Lower middle shell of a drone's fuselage; it carries the rotor mast. Datum: mast axis at the upper rotor's plane, z up the mast, y aft, mm.

Hull ovals, y: half width/bottom/top: −278: 45/27/111; −228: 58/25/143; −160: 71/25/173; −80: 77/27/191; 0: 77/29/192; 80: 71/31/180; 160: 59/36/158.

The shell runs from y −240 to 120, up to a seam at z 68. Forward of y −52 the shell above is glued on; aft of that it is a hatch, which lifts off. Pegs, 2.5 × 3, enter that seam at (±55, −200), (±62, −75) and (±61, 0). The tail shell has peg holes at x ±44, z 62.

Decks lie on z 66, with M3 screws at (±42, ±42) and (±41, 76). The mast's socket is screwed through at (±20, ±20). Two cable ties, 1 mm thick, run under the deck at y 0, from x ±24 to ±48. A motor 46.4 across turns at z 22 to 41 and needs cooling air.

Full lift is 40 N; landing adds 14 N sideways at z −20. The rotors reach 72 Hz; the mast should not ring below that. 40 a year.

Strength is easy: the sideways 14 N acts 86 mm below the deck and gives about 15 N a screw. Stiffness is the real demand, because a thin shell would let the mast rock.

So I build a well round the motor, 54 mm inside with a 1 mm wall. That leaves 3.8 mm all round for air. Four 0.8 mm webs run in line with the socket's screws, two across the hull and two along it, and tie the well to the skin. I estimate the mast's first mode at about 85 Hz, still to be tested.

Webs, bosses and skin come out as one piece if it is printed in PA12, then painted. The skin is 0.8 mm, with 7 mm flanges at the seams, for glue or, under the hatch, as a seat. Bulkheads 1 mm thick carry the deck screws. All ten screws get heat-set inserts, since threads cut in nylon would wear with service. Peg holes are 3.1 mm, which takes up print scatter. The two tail pegs stand at x ±49, in the middle of the end flange. At x ±44, where the tail shell has its holes, more than half of each peg would hang in the open, since at z 62 the flange's inner edge lies near x 45. I ask the tail shell's designer to move those holes out by 5 mm, to x ±49; until then the two shells won't close.

The model, in FreeCAD:

```python
"""Belly."""

import math
import FreeCAD as App
import Part
from FreeCAD import Vector

WALL = 0.8  # of all shells
RIB = 1.0  # ribs and frames
FAR = 500  # beyond every piece
INSERT_D, INSERT_L, BOSS_D = 4, 4, 8  # M3 heat-set inserts, at their holes' size, and their bosses
PEG_D, PEG_L, PEG_PLAY = 2.5, 3, 0.6  # pegs that locate shell on shell
HULL_ROWS = [  # y, half width, belly, back
    (-347, 6, 39, 45), (-343, 13, 36, 54), (-333, 21, 33, 66), (-312, 32, 30, 85), (-278, 45, 27, 111),
    (-228, 58, 25, 143), (-160, 71, 25, 173), (-80, 77, 27, 191), (0, 77, 29, 192), (80, 71, 31, 180),
    (160, 59, 36, 158), (228, 46, 45, 132), (280, 34, 51, 106), (318, 22, 49, 83), (340, 12, 42, 62), (347, 5, 38, 45)]
SEAM_Z = 68  # where the belly meets fore shell and hatch
BELLY_Y = (-240, 120)
FLANGE = 7  # width of the flanges at the seams
PEG_Y = {"fore shell": (-200, -75), "hatch": (0, 170)}
TAIL_PEGS = ((-49, 62), (49, 62))  # x, z: in the middle of the end flange
MOTOR_WELL_D = 54  # a tube from belly to floor, braced by four webs: it carries the mast, and lets the cooling air round the upper motor
DECK_T = 2
FLOOR_SCREWS = (42, 42)
TRAY_SCREWS = [(41, 76), (24, 193)]
TIE_T = 1
SOCKET_SCREWS = 40
DECK_Z = SEAM_Z - DECK_T


def sin(a):
    return math.sin(math.radians(a))


def cos(a):
    return math.cos(math.radians(a))


def pairs(points):
    """The points of the right side, each with its mirror image."""
    return [(side * x, y) for x, y in points for side in (1, -1)]


def corners(width, length, y=0):
    return pairs([(width / 2, y - length / 2), (width / 2, y + length / 2)])


def spline(points, start, end):
    """A cubic spline through five points at even parameters, with the given speeds at its ends."""
    a, b, c, d, e = points
    first, last = a + start * (1 / 3), e - end * (1 / 3)
    left, right = b - first * 0.25, d - last * 0.25
    middle = (c * 7 - (left + right) * 2) * 0.25
    poles = [a, first, (left * 12 - middle * 2) * (1 / 7), middle, (right * 12 - middle * 2) * (1 / 7), last, e]
    curve = Part.BSplineCurve()
    curve.buildFromPolesMultsKnots(poles, [4, 1, 1, 1, 4], [0, 1, 2, 3, 4], False, 3)
    return curve.toShape()


def oval(centre, along, across):
    """A smooth closed outline with the half axes along and across.
    Its quarters meet at slightly unlike speeds, so that a loft joins quarter to quarter."""
    point = lambda a: centre + along * cos(a) + across * sin(a)
    way = lambda a: (point(a + 0.01) - point(a - 0.01)) * (22.5 / 0.02)
    return Part.Wire([spline([point(a + 22.5 * k) for k in range(5)], way(a), way(a + 90) * 1.001) for a in (0, 90, 180, 270)])


def dense(rows, count=20):
    """Rows at even steps, on curves that pass through the given ones and never overshoot them."""
    steps = [math.dist(a, b) for a, b in zip(rows, rows[1:])]
    rates = [[(v - u) / h for u, v in zip(a, b)] for a, b, h in zip(rows, rows[1:], steps)]
    slopes = [rates[0], *([2 * p * q / (p + q) if p * q > 0 else 0 for p, q in zip(a, b)] for a, b in zip(rates, rates[1:])), rates[-1]]
    blend = lambda t, h, a, b, p, q: (1 + 2 * t) * (1 - t) ** 2 * a + t * (1 - t) ** 2 * h * p + t * t * (3 - 2 * t) * b + t * t * (t - 1) * h * q
    out = []
    for i in range(count):
        run, k = i * sum(steps) / (count - 1), 0
        while k < len(steps) - 1 and run > steps[k]:
            run, k = run - steps[k], k + 1
        out.append(tuple(blend(run / steps[k], steps[k], *ends) for ends in zip(rows[k], rows[k + 1], slopes[k], slopes[k + 1])))
    return out


def rate(rows, k, column):
    """Slope of a column at row k."""
    a, b = rows[max(k - 1, 0)], rows[min(k + 1, len(rows) - 1)]
    return (b[column] - a[column]) / (b[0] - a[0])


def hull_skin(wall=0.0):
    """The fuselage, or the room inside a wall."""
    sections = []
    for k, (y, half, belly, back) in enumerate(HULL_ROWS):
        side, low, high = (wall * math.hypot(1, 1.5 * rate(HULL_ROWS, k, column)) for column in (1, 2, 3))
        if not wall or half - side > 7:
            sections.append(oval(Vector(0, y, (belly + low + back - high) / 2), Vector(0, 0, (belly + low - back + high) / 2), Vector(half - side, 0, 0)))
    return Part.makeLoft(sections, True, False, False, 8)


def hull_at(y):
    """Half width, belly and back at a station."""
    rows = dense(HULL_ROWS, 120)
    a, b = next((a, b) for a, b in zip(rows, rows[1:]) if b[0] >= y)
    return [u + (v - u) * (y - a[0]) / (b[0] - a[0]) for u, v in zip(a[1:], b[1:])]


def seam_pegs(shell):
    """Places of a shell's pegs, in the middle of the seam's flange."""
    def beam(y):
        half, belly, back = hull_at(y)
        return half * math.sqrt(1 - ((belly + back - 2 * SEAM_Z) / (back - belly)) ** 2)
    return [(x, y, SEAM_Z) for x, y in pairs([(round(beam(y) - FLANGE * 0.7), y) for y in PEG_Y[shell]])]


def hull_shell(start, end, top, inside):
    """The part of the fuselage from start to end and below top, with a flange at each seam and the solids inside that stand on its wall."""
    zone = Part.makeBox(2 * FAR, end - start, top + FAR, Vector(-FAR, start, -FAR))
    within = Part.makeBox(2 * FAR, end - start - 2 * WALL, top + FAR - 2 * WALL, Vector(-FAR, start + WALL, -FAR + WALL))
    room = hull_skin(WALL).common(within).fuse(hull_skin(FLANGE))
    for solid in inside:
        room = room.cut(solid)
    return hull_skin().common(zone).cut(room)


def hanging(radius, length, places):
    """Upright cylinders with their tops at the places."""
    return [Part.makeCylinder(radius, length, Vector(x, y, z - length)) for x, y, z in places]


def deck_bearers(screws):
    """A bulkhead under each pair of deck screws, with a boss for each insert."""
    bearers = []
    for x, y in screws:
        belly = hull_at(y)[1]
        width = 2 * x + 6 * BOSS_D
        web = Part.makeBox(width, RIB, DECK_Z, Vector(-width / 2, y - RIB / 2, 0))
        centre = Vector(0, y, (DECK_Z + belly) / 2)
        ends = [centre + Vector(x * 0.3, 0, 0), centre + Vector(0, 0, (DECK_Z - belly) / 2 - 6)]
        ends.sort(key=centre.distanceToPoint, reverse=True)  # the major axis comes first
        opening = Part.Face(Part.Wire([Part.Ellipse(ends[0], ends[1], centre).toShape()]))
        bearers.append(web.cut([opening.extrude(Vector(0, side * RIB / 2, 0)) for side in (1, -1)]))
    bosses = hanging(BOSS_D / 2, 2 * INSERT_L, [(x, y, DECK_Z) for x, y in pairs(screws)])
    return bearers[0].multiFuse(bearers[1:] + bosses).removeSplitter()


def socket_screws():
    return corners(SOCKET_SCREWS, SOCKET_SCREWS)


def floor_screws():
    return corners(*(2 * size for size in FLOOR_SCREWS))


def motor_well():
    """The tube round the upper motor, before it is opened, with a web across and a web along under each boss; of the tube, only the bosses reach the floor."""
    tube = Part.makeCylinder(MOTOR_WELL_D / 2 + RIB, DECK_Z - 2 * TIE_T)
    webs = []
    for place in (-SOCKET_SCREWS / 2, SOCKET_SCREWS / 2):
        webs.append(Part.makeBox(FAR, WALL, DECK_Z, Vector(-FAR / 2, place - WALL / 2, 0)))
        webs.append(Part.makeBox(WALL, 2 * FLOOR_SCREWS[1], DECK_Z, Vector(place - WALL / 2, -FLOOR_SCREWS[1], 0)))
    return tube.multiFuse(webs).removeSplitter()


def insert_holes(screws):
    return hanging(INSERT_D / 2, INSERT_L + 2, [(x, y, DECK_Z) for x, y in screws])


screws = floor_screws()[::2] + TRAY_SCREWS[:1]
belly = hull_shell(BELLY_Y[0], BELLY_Y[1], SEAM_Z, [deck_bearers(screws), motor_well()])
belly = belly.cut(Part.makeCylinder(MOTOR_WELL_D / 2, DECK_Z))
belly = belly.multiFuse(hanging(BOSS_D / 2, 2.5 * INSERT_L, [(x, y, DECK_Z) for x, y in socket_screws()]))
belly = belly.cut(insert_holes(pairs(screws) + socket_screws()))
belly = belly.cut(hanging((PEG_D + PEG_PLAY) / 2, PEG_L + PEG_PLAY, seam_pegs("fore shell") + seam_pegs("hatch")[:2]))
belly = belly.multiFuse([Part.makeCylinder(PEG_D / 2, PEG_L, Vector(x, BELLY_Y[1], z), Vector(0, 1, 0)) for x, z in TAIL_PEGS])

result = belly.removeSplitter()
Part.show(result)
```
